The back wall of a desktop printer closes a steel-rod frame and carries small fittings. Heights are from the bench, x from the middle. It fits between side walls 503 mm apart, from z = 26 to 553. Four Ø6 sleeves, 6.2 mm long under their flanges, hold it at x = ±231, z = 37 and 426. M4 screws hold a waste box at x = 36 and 132, z = 362. M3 screws hold cable combs at x = −155 and −85, z = 364 and 470, a shelf at x = 165 and 189, z = 536, and a clip at (80, 520). A socket and a switch with M12 barrels sit at x = −60 and −185, z = 54. Loads are a few newtons. The room is at 15 to 30 °C, light should come through, and 1,000 are needed a year.

The wall carries almost nothing but should pass light, so I use frosted acrylic. At 6 mm it leaves 0.2 mm of play under the sleeves' flanges. Extruded sheet may be 5% thicker, 6.3 mm, and the flanges would clamp that, so I gauge each batch and use only sheet of up to 6.1 mm. Every feature goes straight through, so laser cutting makes the whole part.

Acrylic grows more than the steel frame. From the middle of the four sleeves to each is √(231² + 194.5²) = 302 mm, and over 20 K the difference is about 302 × 58 × 10⁻⁶ × 20 = 0.35 mm. The usual 6.6 mm clearance hole would give 0.3 mm all round, which is 0.05 mm too little. So the four sleeve holes are 7 mm: that gives 0.5 mm, and the sleeves' 10 mm flanges still cover them. Tight holes would load the acrylic there at every change of temperature.

The panel is 502.4 mm wide, 0.3 mm clear of each side wall. The comb and shelf holes are 3.6 mm, because each pair must meet threads in another part. The two barrels get 12.3 mm.

The part in CadQuery (millimetres):

```python
"""Rear panel, drawn flat as seen from inside the printer: x from the middle, y is the height above the bench, z runs inward from the outer face."""

import cadquery as cq

HALF = 257.5
CASE_T = 6
CASE_Z0, CASE_Z1 = 26, 553
INSIDE = HALF - CASE_T
SLEEVE_D = 6
INLET_X, SWITCH_X, INLET_Z = -60, -185, 54  # supply socket and switch in the rear panel
POST = 231
Z_LOW = 37
Z_HIGH = 426
Z_Y_PLATE = 478
Y_PLATE_T = 5
BOX_X = 84
Z_BOX_POST = 362
BOX_POSTS = 96
LINES_X = -120
COMB_PITCH = 70
Z_COMBS = (364, 470)
LEAD_CHAIN_RADIUS = 28
LANE_X = 189
SHELF_T = 6
SHELF_PITCH = 24
Z_SHELF = Z_Y_PLATE + Y_PLATE_T + 2 * LEAD_CHAIN_RADIUS
REAR_CLIP = (80, 520)
CLEAR = {2: 2.4, 3: 3.4, 4: 4.5, 5: 5.5, 6: 6.6}

SHELF_SCREWS = [(x, Z_SHELF - SHELF_T / 2) for x in (LANE_X - SHELF_PITCH, LANE_X)]
COMB_SCREWS = [(LINES_X + x, z) for z in Z_COMBS for x in (-COMB_PITCH / 2, COMB_PITCH / 2)]
BOX_SCREWS = [(BOX_X + x, Z_BOX_POST) for x in (-BOX_POSTS / 2, BOX_POSTS / 2)]
PANEL_SCREWS = [(s * POST, z) for z in (Z_LOW, Z_HIGH) for s in (-1, 1)]

panel = (
    cq.Workplane("XY")
    .moveTo(0, (CASE_Z0 + CASE_Z1) / 2)
    .rect(2 * (INSIDE - 0.3), CASE_Z1 - CASE_Z0)
    .extrude(CASE_T)
    .edges("|Z")
    .fillet(1)
)


def holes(body, points, d):
    return body.pushPoints(points).circle(d / 2).cutBlind(CASE_T)


panel = holes(panel, PANEL_SCREWS, SLEEVE_D + 1)  # 0.5 all round: the acrylic grows 0.35 more than the frame
panel = holes(panel, BOX_SCREWS, CLEAR[4])
panel = holes(panel, COMB_SCREWS + SHELF_SCREWS, CLEAR[3] + 0.2)
panel = holes(panel, [REAR_CLIP], CLEAR[3])
panel = holes(panel, [(INLET_X, INLET_Z), (SWITCH_X, INLET_Z)], 12.3)

result = panel
```
